Between an inductor's core and its coil of enamelled copper strip we need an insulating sleeve, 600,000 a year, for a solar inverter whose bus reaches 850 V. From the middle of the leg, which is 13 × 35 mm with square edges, the coil extends 26 mm each way and the core's yokes begin at 29 mm; the coil is 6.5 mm thick, and the next leg, 16 mm away face to face, carries an equal sleeve and coil that mustn't touch this one. A steel band, 12 mm wide and 0.3 mm thick, ties the core together; it is drawn through between leg and sleeve, along the 35 mm face that looks away from the next leg. The strip carries 27 A in 6 mm², and core and coil are finally potted together under vacuum.

The sleeve has to keep the strip off the core's square edges and take little of a tight window. It is aramid paper wound on a mandrel to a wall of 0.5 mm. Aramid still insulates at temperatures well above those of a coil at 27 / 6 = 4.5 A/mm².

The bore is 14 × 36 mm, 0.5 mm clear of the leg on every side. The core's band needs this play: it takes 0.3 mm of it on the outer face and leaves 0.2 mm. The bore's corners have a radius of 1.5 mm, which just passes the leg's square edges and gives the strip a rounded form to lie on. Play, wall and coil add up to 0.5 + 0.5 + 6.5 = 7.5 mm on each leg, so the two coils stay 1 mm apart in the 16 mm window. With a wall of 1 mm they would touch.

At 52 mm the sleeve is as long as the coil. It needs no overhang, because the resin fills the space at both ends.

The model, in build123d:

```python
"""Coil sleeve."""

from functools import cache
from build123d import *

CORE_BUILD = 13
CORE_WIDE = 35
SLEEVE_PLAY = 0.5
SLEEVE_T = 0.5
COIL_L = 52


def wrap(size, r, build, length):
    """A rectangular tube along z, about the origin: a winding or a layer of insulation."""
    with BuildPart() as tube:
        with BuildSketch():
            RectangleRounded(*plus(size, 2 * build), r + build)
            RectangleRounded(*size, r, mode=Mode.SUBTRACT)
        extrude(amount=length / 2, both=True)
    return tube.part


def plus(size, more):
    return tuple(side + more for side in size)


@cache
def make_coil_sleeve():
    return wrap(plus((CORE_BUILD, CORE_WIDE), 2 * SLEEVE_PLAY), 3 * SLEEVE_PLAY, SLEEVE_T, COIL_L)


result = make_coil_sleeve()
```
